Design the gear that turns the lead screw of a robot finger, 2,000 a year, greased and indoors, with up to 63 N mm of torque and 580 N of thrust. It sits on a 3 mm shaft with a flat 1 mm from the axis, and an M3 nut of 5.5 mm across flats pushes it against the turning washer of a thrust bearing of 6 mm bore, 12 mm outside and 4.5 mm width, which has nothing else to centre that washer and leans on a fixed plate. The bearing's fixed washer is 1.4 mm thick and has a bore of 6.2 mm. The motor's pinion has 23 teeth of module 0.4, its axis is 10 mm away, and its 2.5 mm wide teeth begin 0.2 mm behind the bearing.

The gear has two jobs: it drives the screw, and it passes the finger's pull from nut to bearing. Centres of 10 mm and a 23-tooth pinion leave 2 × 10 / 0.4 − 23 = 27 teeth.

The teeth are 2.5 mm wide and start right at the bearing's face, so they meet the pinion over 2.3 mm. The load on them is only 63 / 5.4 = 12 N, which lets free-cutting brass do. It hobs cleanly and runs well with grease.

A hub of 5.98 mm enters the bearing and centres the turning washer. It is 4 mm long in a 4.5 mm bearing, so it stops 0.5 mm short of the fixed plate. It reaches 0.9 mm into the fixed washer, whose 6.2 mm bore clears it by 0.11 mm a side, so it does not rub there either. The gear's flat face bears on the washer and takes the 580 N.

The bore is D-shaped, with 0.02 mm over the shaft. It carries the torque without a key or set screw, while the nut holds the gear endwise.

CAD program (CadQuery, mm):

```python
"""Screw gear. Its hub carries the grip bearing's turning race."""

import math
import cadquery as cq

GRIP_BORE = 6
SHAFT_D, SHAFT_FLAT = 3, 1  # D shaft; the flat is measured from the axis
SLIP = 0.02
MODULE = 0.4
SCREW_TEETH = 27
BACKLASH = 0.03
GEAR_FACE = 2.5
GEAR_HUB_L = 4


def d_section(d, flat):
    x = math.sqrt((d / 2) ** 2 - flat**2)
    return cq.Workplane("XY").moveTo(-x, flat).threePointArc((0, -d / 2), (x, flat)).close()


def gear_section(module, teeth):
    """Involute teeth of 20 degrees that widen into their roots, one of them on +x."""
    pitch = module * teeth / 2
    base, root, tip = pitch * math.cos(math.radians(20)), pitch - 1.25 * module, pitch + module
    roll = lambda r: math.tan(math.acos(base / r)) - math.acos(base / r)
    half = lambda r: (math.pi * module / 2 - BACKLASH) / (2 * pitch) + roll(pitch) - roll(max(r, base))

    def at(k, r, side):
        angle = 2 * math.pi * k / teeth + side * half(r)
        return r * math.cos(angle), r * math.sin(angle)

    section = cq.Workplane("XY").moveTo(*at(0, root, -1.2))
    for k in range(teeth):
        if k > 0:
            section = section.lineTo(*at(k, root, -1.2))
        section = (
            section.lineTo(*at(k, base, -1))
            .threePointArc(at(k, pitch, -1), at(k, tip, -1))
            .lineTo(*at(k, tip, 1))
            .threePointArc(at(k, pitch, 1), at(k, base, 1))
            .lineTo(*at(k, root, 1.2))
        )
    return section.close()


hub = cq.Workplane("XY").circle((GRIP_BORE - SLIP) / 2).extrude(-GEAR_HUB_L)
shaft = d_section(SHAFT_D + SLIP, SHAFT_FLAT + SLIP).extrude(GEAR_HUB_L, both=True)

result = gear_section(MODULE, SCREW_TEETH).extrude(GEAR_FACE).union(hub).cut(shaft)
```
